A belt inside a robot vacuum turns each side brush under the floor, through one upright part. Datum: spindle axis, floor z = 0, mm.

- Belt: round rubber, Ø1.2, at z = 39.8, coming from a pulley of running Ø10. The brush turns at half that pulley's speed, 167 rpm, with about 3 mN m. The belt is dropped on from above.
- Lower bearing: plastic bore Ø6.15 from z = 11.2 to 16, with a 0.5 mm chamfer that opens it to Ø7.15 at the top; its top face carries the part.
- Upper bearing: bore Ø6.15 from z = 42.2 to 45.2, fitted afterwards.
- Room below the upper bearing: radius 12.5.
- Brush: a square socket, 4.15 wide, from z = 10.6 down to 5.1, open below. It must push on and pull off by hand, and stay on when the robot is lifted.
- Nothing may reach below z = 3.
- Hair and dust at the lower end.

Half speed from a 10 mm pulley asks for a running diameter of 20 mm. The groove is a 60 degree vee between flanges 22.4 mm across, inside the 12.5 mm radius allowed.

Pulley, spindle and brush post are one acetal moulding, which slides well in plastic bearings and springs well at the post. Both journals are 5.9 mm, with 0.25 mm of play. Between them the spindle swells to 7.4 mm at the lower shoulder, which rests on the bearing at 16 mm. The bearing's chamfer leaves it a seat only 0.125 mm wide, or 2.9 mm² in all, so the shoulder must not be made smaller. The play can shift the shoulder until the seat runs out on one side, but the area stays the same. The seat's heaviest load is not the few grams of part and brush but the pull that takes the brush off: each finger presses with about 4.3 N on a 45 degree ramp, so with friction the two let go at about 15 N. That is about 5 MPa on the seat, which the plastic stands easily. The upper shoulder leaves 0.3 mm of end float. The spindle is hollow, with walls of 1.1 to 2.2 mm, which avoids a thick core that would sink.

The post is 4 mm square and split by a 2 mm slot into two fingers. Each has a 0.4 mm barb that clicks under the socket, with ramps both ways so the brush pulls off again. The fingers bend 0.33 mm over 5.9 mm, a strain of about 1.4%.

Two jaws in the mould form the groove, and two slides the barbs.

The model, in build123d:

```python
"""Brush pulley. The large pulley on its hollow spindle, which ends in the brush's square post: two fingers with a ramped barb each."""

import math
from build123d import *

DRAFT = 1
SLIGHT = 0.6
PEG_D = 2
BELT_D = 1.2
BELT_Z = 39.8
LARGE_PULLEY_D = 20
PULLEY_H = 4.2
PULLEY_FLANGE = 1.2
HUB_BOTTOM_Z = 3.1
POST_W = 4
POST_SLOT = 2
POST_BARB = 0.4
POST_BARB_Z = 5.1
POST_ROOT_Z = 10.7
RECESS_Z = 11.2
JOURNAL_D = 5.9
SPINDLE_D = 7.4
SPINDLE_Z = 16
RETAINER_Z = 42.2


def lean(height, angle=DRAFT):
    return abs(height) * math.tan(math.radians(angle))


CUT = Mode.SUBTRACT


def prism(sketch, z0, z1, angle=DRAFT, mode=Mode.ADD):
    """The sketch at height z0, drawn in by the draft angle on its way to z1."""
    for face in sketch.faces():
        with BuildPart() as body:
            extrude(Pos(0, 0, z0) * face, z1 - z0, dir=(0, 0, 1))
            if angle:
                draft([side for side in body.faces() if abs(side.normal_at().Z) < 0.5], Plane((0, 0, z0), z_dir=(0, 0, z1 - z0)), angle)
        add(body.part, mode=mode)


def turned(*profile, mode=Mode.ADD):
    """A profile of (radius, height) corners, revolved about z."""
    with BuildPart() as body:
        with BuildSketch(Plane.XZ):
            Polygon(*profile, align=None)
        revolve(axis=Axis.Z)
    add(body.part, mode=mode)


def pin(d, z0, z1, angle=0, mode=Mode.ADD):
    """A round of diameter d at height z0, which widens by the draft angle on its way to z1."""
    turned((0, z0), (d / 2, z0), (d / 2 + lean(z1 - z0, angle), z1), (0, z1), mode=mode)


def peg(foot, top, d=PEG_D):
    turned((0, foot), (d / 2, foot), (d / 2, top - 0.3), (d / 2 - 0.3, top), (0, top))


def pulley_rim(d, inner_r):
    """A rim with a 60 degree groove for the round belt, which runs at diameter d."""
    floor, outer, half = (d - BELT_D) / 2, d / 2 + PULLEY_FLANGE, lean(BELT_D / 2, 30)
    side = [(inner_r, PULLEY_H / 2), (outer, PULLEY_H / 2), (outer, half + lean(outer - floor, 30)), (floor, half)]
    turned(*[(r, BELT_Z + z) for r, z in side], *[(r, BELT_Z - z) for r, z in reversed(side)])


def block(w, h, r=0, at=(0, 0)):
    with BuildSketch() as outline:
        with Locations(at):
            RectangleRounded(w, h, r) if r else Rectangle(w, h)
    return outline.sketch


foot, top, inner, flat = HUB_BOTTOM_Z + 0.1, RETAINER_Z + 3.4, LARGE_PULLEY_D / 2 - 2, POST_W / 2
with BuildPart() as post:
    with BuildSketch(Plane.XZ):
        Polygon((POST_SLOT / 2, POST_ROOT_Z), (flat, POST_ROOT_Z), (flat, POST_BARB_Z + 0.05), (flat + POST_BARB, POST_BARB_Z - 0.35), (flat + POST_BARB, POST_BARB_Z - 0.6),
                (flat - 0.2, foot), (POST_SLOT / 2 + lean(POST_ROOT_Z - foot, SLIGHT), foot), align=None)
        mirror(about=Plane.YZ)
    extrude(amount=POST_W, both=True)
    prism(block(2 * POST_W, POST_W), POST_ROOT_Z, foot, SLIGHT, Mode.INTERSECT)
    pin(JOURNAL_D, foot, POST_ROOT_Z, mode=Mode.INTERSECT)
with BuildPart() as pulley:
    pulley_rim(LARGE_PULLEY_D, inner)
    pin(2 * inner, BELT_Z - 0.7, BELT_Z + 0.7)
    pin(SPINDLE_D, SPINDLE_Z, RETAINER_Z - 0.3, SLIGHT)
    peg(RETAINER_Z - 0.3, top, JOURNAL_D)
    pin(JOURNAL_D, POST_ROOT_Z, SPINDLE_Z)
    add(post.part)
    pin(3, RECESS_Z + 1.5, top, SLIGHT, CUT)
    pin(1.5, RECESS_Z + 1.5, POST_ROOT_Z, SLIGHT, CUT)

result = pulley.part
```
